- Fastens the cross members of a child's chair, which the buyer puts together at home without a special tool.
- It screws onto a hollow plastic stud: 16 mm at the root, 19 mm at the crest, pitch 5 mm, two turns that start 2 mm beyond the nut's bearing face. The stud ends 14.5 mm beyond that face.
- It sits in a counterbore, 26.2 mm in diameter and 19 mm deep, and must not stand out of it by more than 1 mm.
- At some joints it clamps. There the stud sits 1 mm further in, thread and all, and ends 13.5 mm beyond the nut's bearing face. At others it has to come to rest on the stud's end, up to 1 mm off its seat, so that the joint can turn.
- Lifting chair and child by one side can pull on it with up to 222 N.
- Fourteen per chair make 420,000 a year, so cost per piece and a simple tool matter.

At 420,000 a year this has to come out of the mould finished, so it is injection-moulded PP. An inside thread would normally need an unscrewing core. Here it is broken into eight teeth, in four rows of two, each about 9.5 mm wide. Four slides reach through the skirt and form the gaps between them, and the core pulls straight out.

The nut is 25 mm in diameter and 18.5 mm long: 1.2 mm of play in the counterbore, and 0.5 mm below its rim, or 0.5 mm above it where the nut rests 1 mm off its seat. The bore is 14.65 mm deep, so the nut comes home on the stud's end; where it clamps, it seats with 1.15 mm to spare there. A head of 3.85 mm closes it.

Two crossed slots in the head take a coin. They taper from 3.6 to 1.7 mm in width, which suits coins of different thickness. Their floor is an arc of 21 mm radius, so at 2.6 and 2.4 mm deep they are 20 and 19.5 mm long and stay inside the rim.

CAD program (FreeCAD, mm):

```python
"""Cap nut."""

import math
import FreeCAD as App
import Part
from FreeCAD import Vector

THREAD_D = 19
ROOT_D = 16
PITCH = 5
RIDGE_Z = 2
NUT_D = 25
NUT_H = 18.5
HEAD_H = 4
STUD_L = NUT_H - HEAD_H
BORE_L = STUD_L + 0.15  # a nut goes home on the stud's tip, with room for the trimmed blow neck
COIN_R, COIN_T, CROSS_W, CROSS_DEPTH = 21, 1.7, 3.6, 2.6
TEETH, TOOTH_W, GAP_H, THREAD_PLAY = 8, 10, 2.7, 0.6  # two turns in four rows, formed through the skirt instead of on an unscrewing core
TOOTH_TURN = 45  # of a nut's first tooth from the start of its stud's thread

ORIGIN = Vector(0, 0, 0)
X_AXIS = Vector(1, 0, 0)
Z_AXIS = Vector(0, 0, 1)


def across_thread(tooth, rise, height, taper=0):
    """A bar that runs outward through the nut's skirt, rise above a tooth's loaded face, and slants with the thread."""
    z = RIDGE_Z + PITCH * (TOOTH_TURN + 90 * tooth) / 360 + rise - 0.05
    foot, head = (TOOTH_W / 2 + 0.1,) * 2 if taper else (TOOTH_W / 2 - 0.35, TOOTH_W / 2)  # a gap draws outward, a row along the axis
    slant = PITCH * math.asin(TOOTH_W / (ROOT_D + THREAD_PLAY)) / (2 * math.pi)

    def section(x, grow):
        """The bar's outline with every side moved out by grow."""
        side = slant * (1 + grow / foot)
        low = z - grow * math.hypot(1, slant / foot)
        high = z + height + grow * math.hypot(1, slant / foot)
        points = [
            Vector(x, -foot - grow, low - side),
            Vector(x, foot + grow, low + side),
            Vector(x, head + grow, high + side),
            Vector(x, -head - grow, high - side),
        ]
        return Part.makePolygon(points + points[:1])

    outlines = [section(5, 0), section(5 + NUT_D, NUT_D * math.tan(math.radians(taper)))]
    return Part.makeLoft(outlines, True, True).rotated(ORIGIN, Z_AXIS, 90 * tooth)


def make_cap_nut():
    """The origin is the middle of the face that bears in the counterbore."""
    edge = [(CROSS_W / 2, 0), (CROSS_W / 2, COIN_R - CROSS_DEPTH), (COIN_T / 2, COIN_R)]
    points = [Vector(x, 0, r) for x, r in edge + [(-x, r) for x, r in edge[::-1]]]
    coin = Part.Face(Part.makePolygon(points + points[:1])).revolve(ORIGIN, X_AXIS, 360)

    root = Part.makeCone(
        (ROOT_D + THREAD_PLAY) / 2 + 0.3,
        (ROOT_D + THREAD_PLAY) / 2 - 0.05,
        2 * BORE_L,
        Vector(0, 0, -BORE_L),
    ).rotated(ORIGIN, Z_AXIS, 45)  # its seam lies between two rows
    ring = Part.makeCylinder(NUT_D / 2 - 1, BORE_L).cut(root)

    r, bore = NUT_D / 2, (THREAD_D + THREAD_PLAY) / 2
    points = [
        Vector(0, 0, NUT_H),
        Vector(r - 0.07, 0, NUT_H),
        Vector(r, 0, STUD_L),
        Vector(r, 0, 0),
        Vector(bore + 0.15, 0, 0),
        Vector(bore, 0, BORE_L),
        Vector(0, 0, BORE_L),
    ]
    nut = Part.Face(Part.makePolygon(points + points[:1])).revolve(ORIGIN, Z_AXIS, 360)
    top = max(nut.Faces, key=lambda face: face.CenterOfMass.z)
    nut = nut.makeFillet(0.8, top.Edges)
    nut = nut.rotated(ORIGIN, Z_AXIS, -20)  # the bore's seam lies under the first row

    for k in range(4):
        nut = nut.fuse(across_thread(k, GAP_H - PITCH, NUT_H).common(ring))
    nut = nut.removeSplitter()
    for k in range(TEETH):
        nut = nut.cut(across_thread(k, 0, GAP_H, taper=1))
    for turn, depth in ((0, CROSS_DEPTH), (90, CROSS_DEPTH - 0.2)):  # two coin slots that cross
        slot = coin.rotated(ORIGIN, Z_AXIS, turn)
        slot.translate(Vector(0, 0, NUT_H - depth + COIN_R))
        nut = nut.cut(slot)
    return nut


result = make_cap_nut()
Part.show(result)
```
